The rear bearing of a small servo motor fixes the shaft lengthwise, and its outer ring must never lift from its seat. The shaft pushes it rearward with up to 15 N, and a washer at the far end adds 8 N.

Datum: the bracket's rear face. The bearing is 11 mm across and stands 0.25 mm proud of this face, or as little as 0.13 mm when its ring is narrow. Only the outer ring may be touched; it starts at 9.2 mm diameter. The bracket has two M1.6 threads, 7.3 mm from the axis on opposite sides.

An encoder part covers the area. Beneath it there is a space 0.9 mm high, 13 mm wide and 18.7 mm long, the long way in line with the threads, with openings above them for screw heads. Its ends are round, arcs of an 18.7 mm circle about the axis. A hub nose 5.8 mm across turns in the middle. 10,000 a year, running at about 80 °C.

The bearing's width varies by half of the 0.25 mm by which it stands proud, so a rigid clamp would either crush it or leave it loose. A flat spring turns that height into force. Hard 301 strip gives the strength, and the part is a plain blank from a die, with no bends.

It is a frame 12.4 mm wide and 18.2 mm long, 0.45 mm thick. The window is 9.4 x 11.3 mm. It is longer than the bearing, so the screwed ends lie flat on the bracket. It is narrower than the bearing, so the two 1.5 mm side bars rest on the outer ring only and bend.

I estimate 70 N at 0.25 mm and 36 N on the narrowest ring, against 15 + 8 = 23 N of push; a test must confirm this. Bent, it stands 0.7 mm high, within the 0.9 mm. Rounded window corners ease the stress where the bars begin.

CAD program (CadQuery, mm):

```python
"""Bearing retainer. A flat spring frame: its ends are screwed down, and its two side bars press on the rear bearing's outer ring"""

from math import cos, radians, sin
import cadquery as cq

CLEAR = {1.6: 1.8, 2: 2.4, 3: 3.4}
LIP_HOLE = 9.4
RETAINER_D, RETAINER_W, RETAINER_T, RETAINER_WINDOW = 18.2, 12.4, 0.45, 11.3
RETAINER_R, RETAINER_ANGLES = 7.3, (90, 270)


def polar(r, angle):
    return r * cos(radians(angle)), r * sin(radians(angle))


def spots(r, angles):
    return [polar(r, a) for a in angles]


window = (
    cq.Workplane("XY")
    .rect(LIP_HOLE, RETAINER_WINDOW)
    .extrude(RETAINER_T)
    .edges("|Z")
    .fillet(1.5)
)

retainer = (
    cq.Workplane("XY")
    .circle(RETAINER_D / 2)
    .extrude(RETAINER_T)
    .intersect(cq.Workplane("XY").rect(RETAINER_W, 2 * RETAINER_D).extrude(RETAINER_T))
    .edges("|Z")
    .fillet(1)
    .cut(window)
    .faces(">Z")
    .workplane(origin=(0, 0, 0))
    .pushPoints(spots(RETAINER_R, RETAINER_ANGLES))
    .hole(CLEAR[1.6])
)

result = retainer
```
